- Bears the turning shaft of a wafer-handling arm in clean air. It also holds the arm's still belt pulley and, below, its actuator.
- Datum: shaft axis; z = 0 at the underside of a level bracket plate, up positive.
- Plate: 10 mm thick, with a 45 mm notch open to +y that ends in a 42 mm half-round. The finished arm enters from +y. M4 threads at x ±31, y ±20. An 8 mm wide rib below, centred on x 0, starts at y -29.
- Two bearings 12 x 24 x 6, outermost faces at z -4 and 29.
- Pulley: 38 mm recess, z 27 to 29; four M3 screws on a 31 mm circle.
- A lid with a 39 mm bore turns round it, z 13 to 24.
- Actuator posts: M4 threads at x ±26, tops at z -4.
- Once fitted, it must turn ±3.6° and tilt for levelling.
- Tilting load 1.6 Nm, torque 1.8 Nm.
- Static charge leaves here by a lead.
- 60 a year.

The shaft must run true in a housing that can still be aimed and levelled after assembly.

- **Turned stainless 303.** Pilot, flange face and both bearing seats come from one chucking, so they agree. The bare steel passes static charge, which an anodised surface would block. An M3 thread in the flange takes the lead.
- **Bearings at the two ends.** Their centres are 27 mm apart, so 1.6 Nm puts 1.6/0.027 = 59 N on each. Between the 24 mm seats a 21 mm bore leaves a 1.5 mm shoulder for each outer ring.
- **Flange 4 mm thick, under the plate.** Its 41.96 mm pilot turns in the half-round, and slots for the M4 screws allow ±3.6°. Four M5 jack screws tilt it against those screws.
- **Countersinks for the posts' screws.** The heads lie flush, so the flange can meet the plate.
- **Body 37.96 mm across.** It centres the pulley and leaves about 0.5 mm to the turning lid, a narrow gap that holds back particles.

CAD program (CadQuery, mm):

```python
"""Shoulder housing. It turns on its pilot to aim the blade's line, and tilts on its jack screws to level the blade.

Here z = 0 is the flange's underside, 4 mm below the underside of the bracket plate.
"""

import math
import cadquery as cq

PITCH = {2.5: 0.45, 3: 0.5, 4: 0.7, 5: 0.8, 6: 1.0}
CLEARANCE = {2.5: 2.9, 3: 3.4, 4: 4.5, 5: 5.5, 6: 6.6}
SUNK_HEAD = 2.24
SHOULDER_BEARING = (12, 24, 6)
LEAD_IN = 0.3
PLATE_CORNER = 3
PILOT_L, SLIP = 2, 0.04  # the slip comes off a pilot's diameter
UPRIGHT_W = 76
UPRIGHT_TOP = 28
FLANGE_T, FLANGE_PILOT = 4, 42
FLANGE_SCREWS = [(s, t) for s in (-31, 31) for t in (-20, 20)]
JACK_SCREWS = [(s, t) for s in (-32.5, 32.5) for t in (-10, 10)]
JACK_THREAD = 5
BOND_SPOT = [(-20, -23)]
SHOULDER_D, SHOULDER_L, SHOULDER_BORE = 38, 33, 21
LARGE_TEETH = 50
LINE_TRIM = 180 / LARGE_TEETH
SHOULDER_PULLEY_PCD = 31
STANDOFFS = [(-26, 0), (26, 0)]


def turned(points):
    """A round body about z, from its half section (radius, z)."""
    return cq.Workplane("XZ").polyline(points).close().revolve(360, (0, 0), (0, 1))


def tapped(m, depth):
    """A blind thread down from the origin, drilled three pitches deeper, to the point of a 118 degree drill."""
    r = (m - PITCH[m]) / 2
    drilled = depth + 3 * PITCH[m]
    return turned([
        (0, 0),
        (m / 2, 0),
        (m / 2, -depth),
        (r, -depth),
        (r, -drilled),
        (0, -drilled - r / math.tan(math.radians(59))),
    ])


def trim_slots(spots, m, trim, thick):
    """Slots through a plate, in which its screws turn about the origin by trim degrees each way."""
    slots = cq.Workplane("XY")
    for u, v in spots:
        travel = 2 * math.hypot(u, v) * math.radians(trim)
        angle = math.degrees(math.atan2(v, u)) + 90
        slot = cq.Workplane("XY", origin=(u, v, 0)).slot2D(travel + CLEARANCE[m], CLEARANCE[m], angle).extrude(thick)
        slots = slots.add(slot)
    return slots


_, seat, wide = SHOULDER_BEARING

flange = (
    cq.Workplane("XY")
    .box(UPRIGHT_W, 2 * UPRIGHT_TOP, FLANGE_T, centered=(True, True, False))
    .edges("|Z")
    .fillet(PLATE_CORNER)
    .faces(">Z")
    .workplane(origin=(0, 0, FLANGE_T))
    .pushPoints(JACK_SCREWS)
    .hole(JACK_THREAD)
    .pushPoints(BOND_SPOT)
    .hole(3)
    .pushPoints(STANDOFFS)
    .cskHole(CLEARANCE[4], SUNK_HEAD * 4, 90)
)
for slot in trim_slots(FLANGE_SCREWS, 4, LINE_TRIM, FLANGE_T).vals():
    flange = flange.cut(cq.Workplane(obj=slot))

pilot = cq.Workplane("XY").circle((FLANGE_PILOT - SLIP) / 2).extrude(FLANGE_T + PILOT_L)
shoulder = (
    cq.Workplane("XY")
    .circle((SHOULDER_D - SLIP) / 2)
    .extrude(SHOULDER_L)
    .faces(">Z")
    .edges()
    .chamfer(LEAD_IN)
)

# the bore, with an H7 bearing seat at each end
bore = turned([
    (0, 0),
    (seat / 2 + LEAD_IN, 0),
    (seat / 2, LEAD_IN),
    (seat / 2, wide),
    (SHOULDER_BORE / 2, wide),
    (SHOULDER_BORE / 2, SHOULDER_L - wide),
    (seat / 2, SHOULDER_L - wide),
    (seat / 2, SHOULDER_L - LEAD_IN),
    (seat / 2 + LEAD_IN, SHOULDER_L),
    (0, SHOULDER_L),
])

thread = tapped(3, 6).val()
pulley_screws = (
    cq.Workplane("XY", origin=(0, 0, SHOULDER_L))
    .polarArray(SHOULDER_PULLEY_PCD / 2, 45, 360, 4)
    .eachpoint(lambda loc: thread.moved(loc), useLocalCoordinates=True)
)

result = flange.union(pilot).union(shoulder).cut(bore).cut(pulley_screws)
```
